The lower half of a two-blade folding propeller must take its drive from a steel shaft, hold in flight and still come off in the owner's hand. With z from the arm's top face on the rotor axis, the shaft is 1.46 mm thick with flats 1.0 mm apart facing ±y from z = 1.1 and a 0.8 mm groove at z = 6.85 to 7.15 whose upper flank is at 45 degrees; a top plate at z = 7.8 carries 2.9 mm pins at x = ±6 that end at z = 4.9 and have 1.1 mm holes, and on each pin turns a blade eye 2.05 mm thick and 6 mm across. Expect 7 mN m, 0.45 N of thrust and about 9 N of outward pull from each blade; fixed parts below reach z = 1.33 near the axis and 2.4 further out, and yearly need is 1.2 million.

The hub must hold 0.45 N of thrust yet yield to a hand, so I aim for a release near 10 N, to be tested. Two fingers stand in a well round the shaft, 0.8 mm thick and about 4 mm long, with barbs 0.3 mm deep that snap into the groove. To pass the shaft they strain by about 1.5 x 0.87 x 0.29 / 3.4² = 3.3%. Acetal springs back from that, and so it is the material.

The fingers carry no torque. A foot 3.2 mm across reaches down to z = 1.5 and holds a slot with 0.02 mm of play, which the flats drive over 1.85 mm above its lead-in.

The face under the blades is at z = 5.6, which leaves 0.15 mm of play over their eyes. Sockets 0.7 mm deep take the ends of the pins, so that each pin is held at both ends against the blade's pull. Screws pass up through 1.6 mm holes into the pins, out of sight from above. The piece is moulded, parted at the face that the blades lie on.

The model, in build123d:

```python
"""Propeller hub. The shaft's flats drive it; two fingers in a well snap into the shaft's groove, and let go at about 10 N for a change of blades."""

import math
from build123d import *

DRAFT = 1.0
PIN_DRAFT = 0.6
CLEAR_D = 1.6
BOSS_D = 2.9
LEAD_IN = 0.35
PINCH = 0.04
JOURNAL_D = 1.46
SHAFT_FLATS = 1.0
GROOVE_D = 0.8
GROOVE_Z = (6.85, 7.15)
BLADE_PIVOT = 6
HUB_LENGTH, HUB_WIDTH, HUB_BOSS_D, HUB_BOSS_WIDTH = 20, 8.4, 6.9, 3.8
HUB_BOTTOM, HUB_FACE, PLATE_FACE, HUB_TOP = 4.0, 5.6, 7.8, 9.3
HUB_FOOT, HUB_FOOT_D, HUB_PLAY, WELL_D, WELL_FLOOR = 1.5, 3.2, 0.02, 5.2, 3.7
FINGER_WIDTH, FINGER_THICK, FINGER_TOP, BARB, BARB_WIDTH = 1.8, 0.8, 7.65, 0.3, 0.6
PIN_SOCKET = 0.7


def tan(degrees):
    return math.tan(math.radians(degrees))


def inset(points, by):
    """A counter-clockwise outline with each edge moved inward by its own amount."""
    lines = []
    for (ax, ay), (bx, by_), amount in zip(points, [*points[1:], points[0]], by):
        length = math.hypot(bx - ax, by_ - ay)
        nx, ny = (ay - by_) / length, (bx - ax) / length
        lines.append((nx, ny, nx * ax + ny * ay + amount))
    return [((c * e - b * f) / (a * e - b * d), (a * f - c * d) / (a * e - b * d)) for (a, b, c), (d, e, f) in zip([lines[-1], *lines], lines)]


def drafted(points, z, bottom, top, lean=DRAFT, wall=0.0):
    """A prism with this outline at height z, whose sides lean inward as they rise and stand in by wall."""
    leans = lean if isinstance(lean, list) else [lean] * len(points)
    with BuildPart() as prism:
        for level in (bottom, top):
            with BuildSketch(Plane.XY.offset(level)):
                Polygon(*inset(points, [wall * math.hypot(1, tan(a)) + (level - z) * tan(a) for a in leans]), align=None)
        loft(ruled=True)
    return prism.part


def rectangle(x0, x1, y0, y1):
    return [(x0, y0), (x1, y0), (x1, y1), (x0, y1)]


def slab(x0, x1, y0, y1, z0, z1):
    with BuildPart() as block:
        with Locations(((x0 + x1) / 2, (y0 + y1) / 2, (z0 + z1) / 2)):
            Box(abs(x1 - x0), abs(y1 - y0), abs(z1 - z0))
    return block.part


def turned(profile):
    """A body of revolution about z from its (radius, height) corners; a third number rounds the corner."""
    with BuildPart() as body:
        with BuildSketch(Plane.XZ) as section:
            Polygon(*[corner[:2] for corner in profile], align=None)
            for r, z, size in (corner for corner in profile if len(corner) == 3):
                fillet(section.vertices().sort_by_distance((r, z, 0))[0], size)
        revolve(axis=Axis.Z)
    return body.part


def peg(d, root, tip, draft=PIN_DRAFT):
    """A boss, or the core pin of a hole: d across at its tip and wider toward its root."""
    return turned([(0, root), (d / 2 + abs(tip - root) * tan(draft), root), (d / 2, tip), (0, tip)])


def across(plane, points, start, end):
    """An outline on the plane, drawn out along its normal."""
    with BuildPart() as prism:
        with BuildSketch(plane.offset(start)):
            Polygon(*points, align=None)
        extrude(amount=end - start, dir=plane.z_dir)
    return prism.part


def pair(shape):
    return [shape, shape.mirror(Plane.YZ)]


def sides(x, y):
    return (x, y), (-x, y)


x, y = (JOURNAL_D + HUB_PLAY) / 2, (SHAFT_FLATS + HUB_PLAY) / 2
with BuildPart() as hub:
    with BuildSketch(Plane.XY.offset(HUB_FACE)):
        RectangleRounded(HUB_LENGTH - 0.4, HUB_WIDTH, 3.4)
    extrude(amount=HUB_BOTTOM - HUB_FACE, taper=12)
    add(peg(HUB_BOSS_D, HUB_FACE - 0.5, PLATE_FACE - 0.1) & slab(-HUB_BOSS_WIDTH / 2, HUB_BOSS_WIDTH / 2, -5, 5, 0, HUB_TOP))
    add([peg(HUB_BOSS_D - 0.6, HUB_BOTTOM + 0.5, WELL_FLOOR - 0.9, 15), peg(HUB_FOOT_D, WELL_FLOOR, HUB_FOOT)])
    # well, fingers with their barbs, bore and the sockets for the plate's pins
    add(peg(WELL_D, PLATE_FACE, WELL_FLOOR), mode=Mode.SUBTRACT)
    add(pair(drafted(rectangle(x, x + FINGER_THICK, -FINGER_WIDTH / 2, FINGER_WIDTH / 2), FINGER_TOP, WELL_FLOOR, FINGER_TOP, [PIN_DRAFT, DRAFT, PIN_DRAFT, 0])))
    catch = GROOVE_Z[1] + x - BARB - GROOVE_D / 2 + PINCH
    add(pair(across(Plane.XZ, [(x, catch - 0.25 - BARB / tan(30)), (x, catch + BARB), (x - BARB, catch), (x - BARB, catch - 0.25)], -BARB_WIDTH / 2, BARB_WIDTH / 2)))
    add([slab(-x, x, -y, y, HUB_FOOT, WELL_FLOOR), drafted(rectangle(-x, x, -y, y), HUB_FOOT + LEAD_IN, HUB_FOOT, HUB_FOOT + LEAD_IN, 40)], mode=Mode.SUBTRACT)
    with Locations(*sides(BLADE_PIVOT, 0)):
        add([peg(BOSS_D + 0.1, HUB_FACE + 0.1, HUB_FACE - PIN_SOCKET, 5), peg(CLEAR_D, HUB_FACE, HUB_BOTTOM - 0.1, 0)], mode=Mode.SUBTRACT)

result = hub.part
```
